Body of a twin-spindle driven tool holder, hung from a turret by its shank. Origin: shank axis at the shank's seat; x across, y rearward, z up; mm.
- Shank: spigot 44.98, 17 long; M5 screws (±31, ±15); 6 mm dowels (-15, -28), (15, 28). M8 bolt heads under its flange at (±29, ±29) need a spanner from the side.
- Spindles, x ±27, z -75: bearings 42 outside, y -40 to -13; nut 38, to -1; needle ring 26, 17 to 33.
- Bearing caps on the front face, y -45, one to each spindle: spigot 41.97 in the nose bore, four M4 screws on a 41 square.
- Layshaft, x 0, z -46.9: cup 32, y -29.8 to -20.8, against a 2 mm shim; cup 47, 25.5 to 34.5; M48 x 1 ring behind.
- Bevel gears 43 across; spur gears 42 across, behind, under a cover.
- Coolant, 20 bar, from (12, -32) to two forward M12 x 1 nozzles.
- 1,500 N along and 1,000 N across, at y -83.
- Grease inside; 240 yearly.

Bearing seats on three parallel axes, and a shank seat square to them, decide this part. It is milled from a pre-hardened 42CrMo4 block, so no heat treatment moves the seats afterwards. The top face, seats and dowel holes are finished in one five-axis set-up, which holds the gear centres.

The body is 110 wide, 87 deep and 101 high. Between the nose seats 12 mm of steel remains. Spindle and layshaft axes are 39 mm apart, so the front cup's bore leaves 39 − 16 − 21 = 2 mm to each nose seat; that is the price of the close spacing.

Each nose bore steps from 42 to 39, which gives the outer rings a shoulder and the 38 mm nut room to turn. The needle seats are 25.98 for a press fit.

Above the shoulders the body is a cross with 9 mm radii round the bolts, open to a spanner. Coolant runs down a 4 mm port into a cross gallery, clear of the grease.

The part in CadQuery (millimetres):

```python
"""Housing. Here z = 0 is the underside; the shank's seat, the brief's origin, is at z = 101."""

from math import sqrt
import cadquery as cq

HALF_WIDTH, KNEE_Z = 55, 38
SHOULDER_X, SHOULDER_Z = 48, 70
FRONT_Y, REAR_Y, NECK_Z = -45, 42, 101
LOBE_X, LOBE_Y, RELIEF_R, LOBE_CHAMFER = 21, 20.5, 9, 1.5  # the neck is a cross, relieved for a ring spanner on each bolt
BROW_Z, BROW_Y = 92, -42  # slope above the nozzles
COVER_SCREWS = [(-49, 6), (0, 8), (49, 6), (43, 60), (14, 80), (-14, 80), (-43, 60)]  # x, z
PLATE_SCREWS = [(y, z) for y in (-19, 19) for z in (8, 28)]  # for a rating plate
SPINDLE_X, SPINDLE_Z = 27, 26
SIDES = (-SPINDLE_X, SPINDLE_X)
TAPPED = {2.5: (4.7, 5.4), 4: (8.5, 10.5), 5: (9, 11.5)}  # thread: its depth, and that of the drilled hole
CLEAR = {4: (4.5, 7.5), 5: (5.5, 9.5)}  # thread: clearance hole, counterbore
MODULE = 1.5
TEETH = 26
BEVEL_BACK = 22.5
LAY_Z = SPINDLE_Z + sqrt((MODULE * TEETH) ** 2 - SPINDLE_X**2)
NOSE_BEARING = (25, 42, 9)
LAY_FRONT_BEARING, LAY_REAR_BEARING = (12, 32, 10.75, 10, 9), (30, 47, 12, 12, 9)  # taper rollers 30201 and 32906, with the widths of cone and cup
SHIM_T = 2
ADJUSTER_D = 48
ADJUSTER_H = 4
SET_FRONT = -40  # three bearings at each nose: two in tandem take the feed, the third stands back to back with them
SET_BACK = SET_FRONT + 3 * NOSE_BEARING[2]
LOCK_ROOM_D, LOCK_ROOM_Y = 39, 2
BODY_ROOM_D = 23.5
TAIL_SEAT, TAIL_BEARING_Y = 25.98, 17  # 26 N6: the ring is pressed in, against a shoulder
SEAT_LEAD, SPIGOT_LEAD = 0.5, 1  # chamfers that let the bearings and O-rings in
ADJUSTER_Y = BEVEL_BACK + LAY_REAR_BEARING[2]
ADJUSTER_THREAD = ADJUSTER_H + 1.5
ROOM_Y = ADJUSTER_Y + ADJUSTER_H  # floor of the spur gears' room
ROOM_R, ROOM_LAY_R, ROOM_MIDDLE, ROOM_MIDDLE_Z = 22.5, 24.2, (72, 43, 9.5), 40
BEVEL_ROOM_D, BEVEL_ROOM_Z, LAY_ROOM_D, LAY_ROOM_Y = 44, 61, 45, 10
LAY_SHOULDER_Y, LAY_LEAD_Y, REAR_SEAT_Y = -19, -12, 21
LAY_LEAD_D = LAY_FRONT_BEARING[1] + 2 * SEAT_LEAD
LAY_FLOOR_Y = LAY_SHOULDER_Y - LAY_FRONT_BEARING[2] - SHIM_T
LOCK_SCREW, LOCK_SCREW_SINK = (0, 36), 15  # its brass tip locks the adjusting ring, and the compound seals its thread
FLANGE_X = 75
PILOT_D = 45
SPIGOT_SEAT_L = 18
BOLT_SQUARE = 58
BOLTS = [(i * BOLT_SQUARE / 2, j * BOLT_SQUARE / 2) for i in (-1, 1) for j in (-1, 1)]
FLANGE_SCREWS = [(i * 31, j * 15) for i in (-1, 1) for j in (-1, 1)]
DOWELS = [(-15, -28), (15, 28)]
DOWEL_DEPTH = 10
DOWEL_TIGHT = 5.99
PORT, PORT_D, PORT_SEAT = (12, -32), 4, (7.7, 1.2)  # the seats grip their O-rings 5 x 1.5 by the rim
NOZZLES = (-10, 10)
NOZZLE_Z = 77
GALLERY_L = 36
PLUG_TAPPED = (7.5, 10)
NOZZLE_THREAD = 12
SOCKET_DEPTH = 9.5
SEAT_D = 6.5
CAP_SQUARE = 41
CAP_SCREWS = [(i * CAP_SQUARE / 2, j * CAP_SQUARE / 2) for i in (-1, 1) for j in (-1, 1)]


def bore(places, d, depth):
    return places.circle(d / 2).extrude(-depth)


def lead_in(places, d, size):
    cone = cq.Solid.makeCone(d / 2, d / 2 + size, size, cq.Vector(0, 0, -size))
    return places.eachpoint(lambda loc: cone.moved(loc), True)


def tapped(places, d, depths=None):
    """A blind thread above its core hole."""
    thread, hole = depths or TAPPED[d]
    return bore(places, d, thread).union(bore(places, {2.5: 2.05, 4: 3.3, 5: 4.2}[d], hole))


def forward(y, points):
    """Places (x, z) whose normal points out of the front face."""
    return cq.Workplane("XZ", origin=(0, y, 0)).pushPoints(points)


def rearward(y, points):
    """Places (x, z) whose normal points out of the rear face."""
    return cq.Workplane("ZX", origin=(0, y, 0)).pushPoints([(z, x) for x, z in points])


def outline(top):
    """Housing and cover from the front: sloped shoulders and a raised middle."""
    half = [(HALF_WIDTH, 0), (HALF_WIDTH, KNEE_Z), (SHOULDER_X, SHOULDER_Z), (LOBE_X, SHOULDER_Z), (LOBE_X, top)]
    return half + [(-x, z) for x, z in reversed(half)]


def gear_room():
    """The room for the spur gears and their grease"""
    depth = REAR_Y - ROOM_Y
    width, height, radius = ROOM_MIDDLE
    spindles = forward(REAR_Y, [(x, SPINDLE_Z) for x in SIDES]).circle(ROOM_R).extrude(depth)
    lay = forward(REAR_Y, [(0, LAY_Z)]).circle(ROOM_LAY_R).extrude(depth)
    return (
        cq.Workplane("XZ", origin=(0, REAR_Y, ROOM_MIDDLE_Z))
        .rect(width, height)
        .extrude(depth)
        .edges("|Y")
        .fillet(radius)
        .union(spindles)
        .union(lay)
    )


def neck():
    height = NECK_Z - SHOULDER_Z
    middle = (
        cq.Workplane("XY", origin=(0, (FRONT_Y + REAR_Y) / 2, SHOULDER_Z))
        .rect(2 * LOBE_X, REAR_Y - FRONT_Y)
        .extrude(height)
    )
    return (
        cq.Workplane("XY", origin=(0, 0, SHOULDER_Z))
        .rect(FLANGE_X, 2 * LOBE_Y)
        .extrude(height)
        .edges("|Z")
        .chamfer(LOBE_CHAMFER)
        .union(middle)
        .edges("|Z")
        .filter(lambda e: abs(abs(e.Center().x) - LOBE_X) + abs(abs(e.Center().y) - LOBE_Y) < 0.01)
        .fillet(RELIEF_R)
    )


brow = (
    cq.Workplane("YZ")
    .polyline([(FRONT_Y, BROW_Z), (BROW_Y, NECK_Z), (FRONT_Y, NECK_Z)])
    .close()
    .extrude(LOBE_X, both=True)
)
housing = (
    cq.Workplane("XZ", origin=(0, REAR_Y, 0))
    .polyline(outline(NECK_Z))
    .close()
    .extrude(REAR_Y - FRONT_Y)
    .union(neck())
    .cut(brow)
    .cut(gear_room())
)

# spindle seats
noses = forward(FRONT_Y, [(x, SPINDLE_Z) for x in SIDES])
for d, y in (NOSE_BEARING[1], SET_BACK), (LOCK_ROOM_D, LOCK_ROOM_Y), (BODY_ROOM_D, REAR_Y):
    housing = housing.cut(bore(noses, d, y - FRONT_Y))
cap_screws = forward(FRONT_Y, [(x + i, SPINDLE_Z + j) for x in SIDES for i, j in CAP_SCREWS])
tails = rearward(ROOM_Y, [(x, SPINDLE_Z) for x in SIDES])
housing = (
    housing.cut(lead_in(noses, NOSE_BEARING[1], SEAT_LEAD))
    .cut(tapped(cap_screws, 4))
    .cut(bore(tails, TAIL_SEAT, ROOM_Y - TAIL_BEARING_Y))
    .cut(lead_in(tails, TAIL_SEAT, SEAT_LEAD))
)

# layshaft seats
lay = rearward(ROOM_Y, [(0, LAY_Z)])
housing = housing.cut(bore(lay, ADJUSTER_D, ADJUSTER_THREAD))
for d, y in (LAY_REAR_BEARING[1], REAR_SEAT_Y), (LAY_ROOM_D, LAY_ROOM_Y), (LAY_LEAD_D, LAY_LEAD_Y), (LAY_FRONT_BEARING[1], LAY_FLOOR_Y):
    housing = housing.cut(bore(lay, d, ROOM_Y - y))
housing = housing.cut(lead_in(rearward(LAY_LEAD_Y, [(0, LAY_Z)]), LAY_FRONT_BEARING[1], SEAT_LEAD))

housing = housing.cut(tapped(rearward(REAR_Y, COVER_SCREWS), 4))

# seat of the shank
top = cq.Workplane("XY", origin=(0, 0, NECK_Z))
lock_screw = top.pushPoints([LOCK_SCREW])
port = top.pushPoints([PORT])
housing = (
    housing.cut(bore(top, PILOT_D, SPIGOT_SEAT_L))
    .cut(lead_in(top, PILOT_D, SPIGOT_LEAD))
    .cut(bore(top, BEVEL_ROOM_D, NECK_Z - BEVEL_ROOM_Z))
    .cut(bore(top.pushPoints(BOLTS), 2 * RELIEF_R, NECK_Z - SHOULDER_Z))
    .cut(tapped(top.pushPoints(FLANGE_SCREWS), 5))
    .cut(bore(top.pushPoints(DOWELS), DOWEL_TIGHT, DOWEL_DEPTH))
    .cut(bore(lock_screw, CLEAR[4][0], LOCK_SCREW_SINK))
    .cut(bore(lock_screw, 4, NECK_Z - LAY_Z))
    .cut(bore(port, *PORT_SEAT))
    .cut(bore(port, PORT_D, NECK_Z - NOZZLE_Z))
)

# plugged coolant gallery
gallery = cq.Workplane("ZY", origin=(-LOBE_X, PORT[1], NOZZLE_Z))
housing = housing.cut(bore(gallery, PORT_D, GALLERY_L)).cut(tapped(gallery, 5, PLUG_TAPPED))

nozzles = forward(FRONT_Y, [(x, NOZZLE_Z) for x in NOZZLES])
nozzle_seats = forward(FRONT_Y + SOCKET_DEPTH, [(x, NOZZLE_Z) for x in NOZZLES])
housing = (
    housing.cut(bore(nozzles, NOZZLE_THREAD, SOCKET_DEPTH - 1.5))
    .cut(bore(nozzles, NOZZLE_THREAD - 1, SOCKET_DEPTH))
    .cut(bore(nozzle_seats, PORT_D, PORT[1] + 1 - FRONT_Y - SOCKET_DEPTH))
    .cut(lead_in(nozzle_seats, PORT_D, (SEAT_D - PORT_D) / 2))
)

plate_screws = cq.Workplane("YZ", origin=(HALF_WIDTH, 0, 0)).pushPoints(PLATE_SCREWS)
housing = housing.cut(tapped(plate_screws, 2.5))

result = housing
```
